This wall closes the rear of a harvest robot's tray bay, carries electrics on both faces and roofs the space behind. Zero is its bay face, the middle, and the tops of two frame tubes.

The tubes, centred at ±147 mm, have M5 threads 19 mm behind the face. Side panels with inner faces at ±167 mm take M4 screws 48 mm behind it, at heights of 60 and 275 mm. The roof lies at 300 mm, between the panels' inturned rims at ±150 mm, and reaches back to a tail cover at 146 mm. Through it rises a mast core 98 mm wide; its 102 mm wide shell starts 21 mm behind the face, just above the roof. In front of the core a lift motor 60 mm wide hangs down through the roof, from 24 mm behind the face.

Behind go three drives of 76 × 84 mm and a board with holes on 72 × 92 mm. In front, below a bay floor at 119 mm, goes a row of switchgear 250 mm wide. All weigh 2.2 kg. Cables must pass underneath. Fifty a year, in damp air.

One bent sheet can be wall, roof and fixing at once. From 2 mm mild steel I cut a web with five flanges, all turned backward: the roof, 145.5 mm deep, two side wings of 62 mm and two feet of 30 mm.

The roof has a notch 100 mm wide that is open at the rear. It passes the 98 mm core and, 2 mm behind its front edge, the lift motor, and the mast's shell covers its edges by 1 mm. Between the feet the web stops 20 mm above the tubes, which lets the cables through.

Two millimetres hold too little thread for M4, so 22 holes take clinch nuts: 18 for drives and switchgear and four for the side panels. Four smaller holes take the board's standoffs. The sheet is laser cut and bent, then drilled for the nuts, and powder coat protects the steel.

CAD program (build123d, mm):

```python
"""Rear wall. x = 0 is its bay face and y = 0 the middle, but z counts from the floor: the tops of the frame tubes lie at z = 190."""

from build123d import *

SUB = Mode.SUBTRACT
UP = (0, 0, 1)
DOWN = (0, 0, -1)
AFT = (1, 0, 0)
SIDES = (-1, 1)
CLINCH_HOLE = 5.4
BODY_Y = 170
DECK_Z = 490
SHELL = 3
RIM_W = 20
SEAM_GAP = 0.5
SEAM_X = 431
BAY_REAR = 285
WALL_T = 2
REAR_WING = 62
WING_Z = (250, 465)
FOOT_SCREW = 19
TUBE = 40
FRAME_Y = BODY_Y - SHELL - TUBE / 2
FRAME_Z = 170
FRAME_TOP = FRAME_Z + TUBE / 2
FRAME_IN = FRAME_Y - TUBE / 2
UNITS = {  # width, height, depth, fins
    "computer": (220, 130, 60, 18), "router": (90, 60, 28, 0), "converter": (60, 60, 25, 6), "drive": (76, 84, 30, 7),
    "contactor": (44, 56, 60, 0), "fuse": (26, 56, 30, 0), "fuses": (56, 56, 40, 0), "precharge": (20, 56, 40, 0), "relay": (45, 56, 90, 0),
    "charge relay": (26, 56, 30, 0), "hub": (50, 60, 16, 0)}
REAR_UNITS = [("drive", -112, 280), ("drive", -112, 390), ("drive", 112, 390)]
UNDER_UNITS = [(kind, y, 256) for kind, y in (("fuses", -68), ("fuse", -20), ("precharge", 5), ("contactor", 39), ("contactor", 85), ("relay", 132))]
EAR = 6
IO_BOARD = (80, 100)
IO_AT = (112, 268)
IO_HOLES = [(u * (IO_BOARD[0] / 2 - 4), v * (IO_BOARD[1] / 2 - 4)) for u in SIDES for v in SIDES]
MAST_FRONT = 306
MAST_Y = 51


def seat(at, way, along=None):
    """The place of something that bears on a face at that point and stands out along way."""
    return Location(Plane(at, along, way) if along else Plane(at, z_dir=way))


def bore(points, way, d, depth, mode=SUB):
    """Round holes into a face that looks along way."""
    with Locations(*[seat(p, way) for p in points]):
        Cylinder(d / 2, depth, align=(Align.CENTER, Align.CENTER, Align.MAX), mode=mode)


def level(z):
    return Plane.XY.offset(z)


def outline(plane, points):
    """A closed outline; a third number rounds that corner."""
    with BuildSketch(plane) as sketch:
        Polygon(*[p[:2] for p in points], align=None)
        for x, y, r in (p for p in points if len(p) > 2):
            fillet(sketch.vertices().sort_by_distance((x, y, 0))[0], r)
    return sketch.sketch


def mirrored(points):
    """The whole outline from its half on the +y side."""
    return [*points, *[(p[0], -p[1], *p[2:]) for p in reversed(points) if p[1]]]


def pocket(x0, x1, y0, y1, z0, z1, r, mode=SUB):
    """A rectangle with round corners, between two heights."""
    extrude(outline(level(z0), [(x0, y0, r), (x1, y0, r), (x1, y1, r), (x0, y1, r)]), z1 - z0, mode=mode)


def strip(plane, line, t, r):
    """The section of bent sheet about its middle line, with inside radius r."""
    line = [Vector(*p) for p in line]
    ways = [(b - a).normalized() for a, b in zip(line, line[1:])]
    faces = {1: [], -1: []}
    for k, p in enumerate(line):
        a, b = ways[max(k - 1, 0)], ways[min(k, len(ways) - 1)]
        across, turn = Vector(-(a + b).Y, (a + b).X) / (1 + a.dot(b)), a.cross(b).Z
        for s in faces:
            q = p + across * (s * t / 2)
            faces[s].append((q.X, q.Y, r if s * turn > 0 else r + t) if turn else (q.X, q.Y))
    return outline(plane, faces[1] + faces[-1][::-1])


def flange(a, b, back, way, height, t, r):
    """Bends a flange along way on the outer corner line a to b; the web lies toward back and ends r + t + 1 short of that line."""
    a, b, back = Vector(a), Vector(b), Vector(back).normalized()
    plane = Plane(a, back, back.cross(Vector(way)))
    extrude(strip(plane, [(r + t + 1.5, t / 2), (t / 2, t / 2), (t / 2, height)], t, r), (b - a).length, dir=(b - a).normalized())


def unit_ears(kind):
    width, height, _, _ = UNITS[kind]
    return [(u, v * (height / 2 + EAR)) for u in ((-width / 2 + 15, width / 2 - 15) if width > 100 else (0,)) for v in SIDES]


def bay_wall(deck, wing, way, units):
    """An end wall of the bay with its deck, wings and feet, which all point along +x from the bay's face."""
    half, inset = BODY_Y - SHELL, 2 * WALL_T + 1
    low, deck_y = FRAME_TOP + inset, BODY_Y - RIM_W - SEAM_GAP
    web = [(DECK_Z - inset, half - inset), (low, half - inset), (low, FRAME_IN), (low + 15, FRAME_IN - 5)]
    extrude(outline(Plane.YZ, [(y, z) for z, y in mirrored(web)]), WALL_T)
    flange((0, -deck_y, DECK_Z), (0, deck_y, DECK_Z), DOWN, AFT, deck, WALL_T, WALL_T)
    for s in SIDES:
        flange((0, s * half, low + 10), (0, s * half, DECK_Z - 14), (0, -s, 0), AFT, wing, WALL_T, WALL_T)
        flange((0, s * (FRAME_IN + 4), FRAME_TOP), (0, s * (half - 8), FRAME_TOP), UP, AFT, FOOT_SCREW + 11, WALL_T, WALL_T)
        bore([(wing - 14, s * half, z) for z in WING_Z], (0, s, 0), CLINCH_HOLE, WALL_T)
        bore([(FOOT_SCREW, s * FRAME_Y, FRAME_TOP)], DOWN, 6.6, WALL_T)
    bore([(WALL_T, way * y + u, z + v) for kind, y, z in units for u, v in unit_ears(kind)], AFT, CLINCH_HOLE, WALL_T)


with BuildPart() as wall:
    bay_wall(SEAM_X - SEAM_GAP - BAY_REAR, REAR_WING, 1, REAR_UNITS + UNDER_UNITS)
    pocket(MAST_FRONT + 1 - BAY_REAR, 200, 1 - MAST_Y, MAST_Y - 1, DECK_Z - WALL_T, DECK_Z, 4)
    bore([(WALL_T, IO_AT[0] + u, IO_AT[1] + v) for u, v in IO_HOLES], AFT, 4.2, WALL_T)

result = wall.part
```
